A microscope's lamp is dimmed by a thumb wheel that shows through a slot in the side of the base. The wheel turns a potentiometer inside.

- Datum: the potentiometer's shaft axis and the shaft's lower end; it points down.
- Shaft: 6 mm, with a flat 1.5 mm from the axis along the last 5 mm.
- It turns through 280° against 8 N mm.
- A fixed post stands below, its top level with the shaft's end: 10.5 mm outside, 7.5 mm bore.
- The case's outer face is 20.4 mm from the axis. Its slot is 34 mm wide and runs from 0.5 mm below the datum to 6 mm above, where the base's rim closes it.
- The wheel must stand 1 to 2 mm out of the case, but stay inside the base's edge, 22.5 mm from the axis.
- It goes on without tools and can't drop off.
- Fingers may be wet with 70% ethanol.
- Yearly need: 4,000.

The slot and the base's edge set the diameter. At 44 mm the rim stands 22 - 20.4 = 1.6 mm out of the case and stays 0.5 mm inside the edge. Turning it takes only 8 / 22 = 0.4 N at the rim, so moulded ABS is strong enough, and the D-shaped bore and the grip cost no extra work.

The wheel is 4.5 mm high and sits 0.5 mm above the post. That leaves 1 mm to the slot's sill and 1 mm to the base's rim. The bore is a push fit, and its flat drives the wheel. If the wheel creeps down, its 10 mm hub lands on the post after 0.5 mm, with the whole bore still on the shaft's flat. No screw or clip is needed.

A ring-shaped recess from below leaves web, rim and most of the hub 2 to 2.5 mm thick, so that they cool evenly. Sixty grooves, 0.5 mm deep, give the thumb its grip and run along the mould's pull.

CAD program (CadQuery, mm):

```python
"""Dimmer wheel. Z points up along the shaft's axis; z = 0 is the wheel's underside, 0.5 mm above the shaft's lower end."""

import math

import cadquery as cq

WHEEL_D = 44


def flutes(count, d0, z0, d1, z1, depth, width):
    """A ring of V grooves to cut into a grip."""
    r0 = d0 / 2
    end = cq.Wire.makePolygon(
        [
            cq.Vector(r0 - depth, 0, z0),
            cq.Vector(r0 + depth / 5, 0.6 * width, z0),
            cq.Vector(r0 + depth / 5, -0.6 * width, z0),
        ],
        close=True,
    )
    groove = cq.Solid.extrudeLinear(end, [], cq.Vector((d1 - d0) / 2, 0, z1 - z0))
    ring = [
        groove.rotate(cq.Vector(0, 0, 0), cq.Vector(0, 0, 1), i * 360 / count)
        for i in range(count)
    ]
    return cq.Workplane(obj=cq.Compound.makeCompound(ring))


# Half section as (radius, z)
wheel = (
    cq.Workplane("XZ")
    .polyline(
        [
            (0, 0),
            (5, 0),
            (5.1, 2.5),
            (WHEEL_D / 2 - 2.6, 2.5),
            (WHEEL_D / 2 - 2.5, 0),
            (WHEEL_D / 2, 0),
            (WHEEL_D / 2 - 0.1, 4.5),
            (0, 4.5),
        ]
    )
    .close()
    .revolve(360, (0, 0, 0), (0, 1, 0))
)

# Round the two corners at the floor of the recess
wheel = (
    wheel.edges("%CIRCLE")
    .filter(lambda e: abs(e.Center().z - 2.5) < 0.01)
    .fillet(0.6)
)
wheel = wheel.cut(flutes(60, WHEEL_D, 0, WHEEL_D - 0.2, 4.5, 0.5, 1.2))

# D-shaped bore with its flat at x = 1.5
flat_y = math.sqrt(3**2 - 1.5**2)
bore = (
    cq.Workplane("XY")
    .moveTo(1.5, flat_y)
    .threePointArc((-3, 0), (1.5, -flat_y))
    .close()
    .extrude(4.5)
)

result = wheel.cut(bore)
```
